This is the straight link between a robot's elbow and its wrist.

- Both ends enter round ports: bore Ø55, 10 mm deep, shoulders 133.9 mm apart.
- In each port six M3 × 8 countersunk screws come in radially, 5.3 mm from the shoulder, evenly spaced, the first 30° from the pin. Their tips reach a radius of 22.8 mm.
- In each port a Ø3 pin stands inward, its centre 3 mm from the shoulder. Seen along the tube, the two pins are on opposite sides. They set the wrist's angle to the elbow.
- Three electric leads run through the middle, with plugs up to 6.6 mm wide.
- Worst moment: about 80 N m sideways, when the base's brake slips with the upper arm upright and the forearm level. Up and down, the elbow's motor gives 28 N m at its peak. The wrist must not sag noticeably, since the tool repeats within 0.1 mm.
- Indoors, under a cloth cover.
- 3,000 a year.

A round tube resists bending in every direction and leaves the middle free for the leads. I take drawn 6061-T6 tube, skim it to Ø54.96 for 0.04 mm of play in the ports, and cut it to 133.9 mm.

The bore is 45, a wall of 5 mm. Stress doesn't ask for that: the section modulus is about 8,970 mm³, and 80,000 / 8,970 = 9 MPa, or about 10 where the screw holes weaken the section. The screws do. Their tips reach radius 22.8, so this wall gives each M3 thread 4.7 mm of hold, one and a half diameters. A 3 mm wall would leave one.

The thick wall also keeps the tube stiff. Over the 114 mm between the ports, 28 N m tilts one end by about 0.0002 rad.

A slot 3.1 wide and 5 deep in each end drops over the port's pin, the second one turned by 180°. A jig drills the twelve radial threads, and anodising finishes the tube.

The model, in build123d:

```python
"""Forearm tube."""

import math
from dataclasses import dataclass
from build123d import *

FOREARM = 213.25  # axis 3 to axis 4
GAP = 0.5  # each link stands back so far from the plane in which two links part
SLIP = 0.04
LOCATE = 0.02
NIP = 0.2  # stays open behind clamp ring and output flange, so that their screws clamp the roller bearing's rings at any width within the catalogue's 0.12
WALL = 3.5
RIM_SLOPE = 10
POST_LOW = 15
POST_HIGH = 5
THIN_W, THIN_RING, MOTOR_SEAL_W, OUTPUT_SEAL_W, LIP = 4, 7, 4, 4, 1  # 67-series bearings: width, outside less bore
TRACK_STEP = 0.2  # the motor seal's track is so much smaller than the bearing's seat behind it, so that the inner ring passes it untouched
HOLDER_L = 8.5
HOLDER_FLOOR = 2
HOLDER_PILOT = 1
HUB_T = 3
HUB_PILOT = 2
CAM_PILOT = 1.5
CAM_SET = 0.3
SLEEVE_WALL = 0.9
BOSS_WASHER_T = 2
TUBE_STOP = 1.5
SLOT_W = 3.1
SLOT_DEEP = 5
WASHER_T = 1
SPRING_H = 1
NUT_T = 2.5
STAR_T = 1.5
SHIELD_T = 3.7
GUARD_D = 44
GUARD_H = 3.5
MOTOR_RING_HUB = 3.3
BOARD_T = 1.6
BAND_STEP = 1
BAND_T = 2
BAND_UNDER = 1.3
PITCH = {2: 0.4, 2.5: 0.45, 3: 0.5, 4: 0.7, 5: 0.8, 6: 1, 10: 0.75, 12: 1, 16: 1.5, 17: 1}  # M10 to M17 are fine threads


@dataclass(frozen=True)
class Joint:
    """One size of joint. z runs from the gap at its output into the housing, and the port for the next link points along +x."""

    name: str
    d: float  # barrel
    port_z: float  # gap to the port's axis
    port: float  # axis to the gap at the port
    front: float  # the housing's front face
    rim: float  # the middle of the cap's slanted seat
    top: float  # the cap's flat top
    crown: float  # the cap's edge radius
    bore: float  # port bore and output spigot
    spigot: tuple  # its length, wall and disc
    radial: tuple  # screws through the port: thread, length, number, distance from the gap
    band_w: float
    clamp: tuple  # ring before the output bearing: thickness, bolt circle, thread, screw length
    roller: tuple  # crossed roller bearing: bore, outside, width, rollers' circle
    seal: tuple  # output seal: shaft, outside
    gear: int  # strain wave size
    spline: tuple  # circular spline: outside, width, bolt circle, screws
    cup: tuple  # flexspline: length below the circular spline, boss diameter, boss thickness, bore, bolt circle, screws, their thread and length
    output: tuple  # the output flange's screws, between the flexspline's: bolt circle, thread, length
    cam: tuple  # the wave generator's screws: bolt circle, thread, length
    nose: float  # the motor shaft at its front bearing
    tube_seal: tuple  # the seal between that shaft and the wire tube: outside, width
    motor: tuple  # outside, stack, overhang of the windings, stator bore, air gap, rotor bore, bare rim
    slots: tuple  # stator slots, rotor poles
    spring: tuple  # the brake's wave spring: sheet, nested turns, how far it is squeezed, newtons then

    port_place = property(lambda j: Pos(j.port, 0, j.port_z) * Rot(0, 90, 0))
    rim_plane = property(lambda j: Plane(Pos(0, 0, j.rim) * Rot(0, -RIM_SLOPE, 0)))
    step_d = property(lambda j: j.d - 2 * BAND_STEP)
    band_d = property(lambda j: j.step_d - BAND_UNDER + 2 * BAND_T)
    front_seat = property(lambda j: round(j.nose + THIN_RING + LOCATE, 2))  # the thin bearing is pressed on its shaft and only bonded here, so that it keeps its play
    track = property(lambda j: j.nose - TRACK_STEP)
    has_holder = property(lambda j: j.tube_seal[0] > j.nose)  # where the shaft's nose is too thin to take the tube seal
    guard_h = property(lambda j: GUARD_H if j.motor[0] < GUARD_D else 0)  # where the motor's leads begin under the brake star
    step_w = property(lambda j: j.band_w + 1)
    floor = property(lambda j: GAP + j.spigot[0])
    gear_room = property(lambda j: j.spline[0] + 2 * SLEEVE_WALL)
    gear_wall = property(lambda j: j.spline[0] + 2 * WALL + 2)
    rear_bore = property(lambda j: j.d - 6)
    cap_bore = property(lambda j: j.rear_bore + 0.5)
    post_r = property(lambda j: j.d / 2 - 7.5)
    rib_r = property(lambda j: j.d / 2 - 6.75)
    board_d = property(lambda j: j.d - 9)
    way_r = property(lambda j: j.d / 2 - 6)
    pitch_d = property(lambda j: j.gear * 2.54)
    z_roller = property(lambda j: GAP + j.clamp[0])
    z_output_seal = property(lambda j: j.z_roller - OUTPUT_SEAL_W)
    z_hub = property(lambda j: j.z_roller + j.roller[2])
    z_plate = property(lambda j: j.z_roller + HUB_PILOT + NIP)
    z_tube = property(lambda j: j.z_plate + TUBE_STOP)
    z_boss = property(lambda j: j.z_hub + HUB_T)
    z_washer = property(lambda j: j.z_boss + j.cup[2])
    z_heads = property(lambda j: j.z_washer + BOSS_WASHER_T)
    z_spline = property(lambda j: j.z_boss + j.cup[0])
    z_web = property(lambda j: j.z_spline + j.spline[1])
    z_nose = property(lambda j: j.z_web - CAM_SET - CAM_PILOT)
    z_cam_screws = property(lambda j: j.z_spline + (HOLDER_PILOT - HOLDER_FLOOR) * j.has_holder)
    z_holder = property(lambda j: j.z_spline + HOLDER_PILOT - HOLDER_L)
    z_tube_seal = property(lambda j: (j.z_holder if j.has_holder else j.z_nose) + j.tube_seal[1] + 0.2)  # the floor of its seat
    z_seal = property(lambda j: j.z_web + 0.6)
    z_bearing = property(lambda j: j.z_seal + MOTOR_SEAL_W + LIP)
    z_stack = property(lambda j: j.z_bearing + THIN_W + 1 + j.motor[2])
    z_barrel = property(lambda j: j.z_stack + j.motor[1])
    z_brake = property(lambda j: j.z_barrel + j.motor[2] - 1.5)
    z_star = property(lambda j: j.z_brake + 2 * WASHER_T + SPRING_H)
    z_deck = property(lambda j: j.z_star + STAR_T + WASHER_T)
    z_ring = property(lambda j: j.z_deck + NUT_T + 0.7)
    z_rear = property(lambda j: j.z_ring + MOTOR_RING_HUB)
    z_tail = property(lambda j: j.z_rear + THIN_W)
    z_guide = property(lambda j: j.z_tail + 0.9)
    z_encoder = property(lambda j: j.z_guide + THIN_W)
    z_shield = property(lambda j: j.z_deck + SHIELD_T)
    z_board = property(lambda j: j.z_shield + POST_LOW)
    z_top = property(lambda j: j.z_board + BOARD_T)
    z_post = property(lambda j: j.z_top + POST_HIGH)


SMALL = Joint("Small", d=64, port_z=43, port=42.35, front=9.5, rim=78.5, top=101, crown=9, bore=55, spigot=(10, 5, 2.8), radial=(3, 8, 6, 5.2), band_w=8,
              clamp=(4.5, 57, 2.5, 12), roller=(25, 41, 8, 33), seal=(30, 37), gear=14, spline=(50, 6, 44, 6), cup=(18.5, 23, 2.4, 12, 17, 6, 3, 10),
              output=(20.4, 2.5, 12), cam=(15.5, 2, 10), nose=20, tube_seal=(22, 4), motor=(40, 8, 3.6, 26.5, 0.4, 19, 1.5), slots=(12, 14), spring=(0.28, 1, 0.45, 37))
LINK_TUBE_WALL = 5
LINK_OUT = 58
FOREARM_TUBE = FOREARM - LINK_OUT - SMALL.port + 2 * SMALL.floor


def half_outline(outside, inside=None):
    """(r, z) round half a section, from two lists of (diameter, z) or (diameter, z, chamfer) that both run up the axis."""
    inside = inside or [(0, outside[0][1]), (0, outside[-1][1])]
    corners, points = [(p[0] / 2, p[1], p[2] if len(p) > 2 else 0) for p in [*outside, *inside[::-1]]], []
    for k, (r, z, cut) in enumerate(corners):
        for other in (corners[k - 1], corners[(k + 1) % len(corners)])[: 2 if cut else 1]:
            share = cut and cut / math.dist((r, z), other[:2])
            points.append((r + (other[0] - r) * share, z + (other[1] - z) * share))
    return [p for k, p in enumerate(points) if math.dist(p, points[k - 1]) > 1e-6]


def half_section(outside, inside=None):
    return Face(Wire.make_polygon([(r, 0, z) for r, z in half_outline(outside, inside)]))


def ring_section(outer, inner, z0, z1, cut=0):
    return half_section([(outer, z0, cut), (outer, z1, cut)], [(inner, z0), (inner, z1)] if inner else None)


def spaced(count, first=None):
    return [(180 / count if first is None else first) + 360 * k / count for k in range(count)]


def radial_places(j, d, z=None):
    """Places of a port's screws on a diameter, with their z outward."""
    return [Rot(0, 0, a) * Pos(d / 2, 0, -j.radial[3] if z is None else z) * Rot(0, 90, 0) for a in spaced(j.radial[2])]


@dataclass
class Holes:
    """Like holes, each running down the z of its place. A blind thread is drilled three pitches deeper, a blind reamed hole 1 mm, or by run_out."""

    places: list
    d: float
    depth: float
    kind: str = "drilled"  # or "tapped", "reamed"
    through: bool = False
    counterbore: tuple = None  # diameter, depth
    countersink: float = None
    run_out: float = None

    core_d = property(lambda h: round(h.d - PITCH[h.d], 2 if h.d < 4 else 1) if h.kind == "tapped" else round(h.d - 0.2, 1) if h.kind == "reamed" else h.d)
    usual_run_out = property(lambda h: 0 if h.through or h.kind == "drilled" else 3 * PITCH[h.d] if h.kind == "tapped" else 1)
    drill_depth = property(lambda h: h.depth + (h.usual_run_out if h.run_out is None else h.run_out))

    def section(self):
        steps = [(self.d, -self.depth), (self.d, 0)]
        if self.drill_depth > self.depth:
            steps[:0] = [(self.core_d, -self.drill_depth), (self.core_d, -self.depth)]
        if self.counterbore:
            steps[-1:] = [(self.d, -self.counterbore[1]), (self.counterbore[0], -self.counterbore[1]), (self.counterbore[0], 0)]
        if self.countersink:
            steps[-1:] = [(self.d, (self.d - self.countersink) / 2), (self.countersink + 1.2, 0.6)]
        elif self.through:
            steps[-1] = (steps[-1][0], 0.6)
        return half_section(steps)

    def solids(self):
        one = Solid.revolve(self.section(), 360, Axis.Z)
        return [place * one for place in self.places]


def all_of(holes):
    return [solid for some in holes for solid in some.solids()]


def spigot_slot(j, z=None, angle=0):
    """Where the slot for a port's pin crosses the wall, in a spigot's end face."""
    return Rot(0, 0, angle) * Pos((j.bore - j.spigot[1]) / 2, 0, -j.floor if z is None else z)


def spigot_holes(j, z=None, wall=None):
    return Holes(radial_places(j, j.bore, z), j.radial[0], (wall or j.spigot[1]) + 0.3, "tapped", through=True)


@dataclass
class Turned:
    """A turned piece: (diameter, z, chamfer) up its outside and its inside, grooves as (diameter, from, to), holes, and the places of slots."""

    outside: list
    inside: list
    holes: tuple = ()
    grooves: tuple = ()
    slots: tuple = ()


def link_tube_form(j, length, far_slot):
    """A drawn tube, skimmed over its whole length to enter two ports."""
    end, bore, near = j.bore - SLIP, j.bore - 2 * LINK_TUBE_WALL, j.floor - j.radial[3]
    return Turned([(end, 0, 0.5), (end, length, 0.5)], [(bore, 0, 0.5), (bore, length, 0.5)], [spigot_holes(j, z, LINK_TUBE_WALL) for z in (near, length - near)],
                  slots=[spigot_slot(j, 0), spigot_slot(j, length, far_slot)])


def forearm_tube_form():
    return link_tube_form(SMALL, FOREARM_TUBE, 180)


form = forearm_tube_form()

with BuildPart() as piece:
    revolve(half_section(form.outside, form.inside), Axis.Z)
    for d, z0, z1 in form.grooves:
        revolve(ring_section(d + 10, d, z0, z1), Axis.Z, mode=Mode.SUBTRACT)
    if form.holes:
        add(all_of(form.holes), mode=Mode.SUBTRACT)
    for place in form.slots:
        with Locations(place):
            Box(2 * SLOT_DEEP, SLOT_W, 2 * SLOT_DEEP, mode=Mode.SUBTRACT)

result = piece.part
```
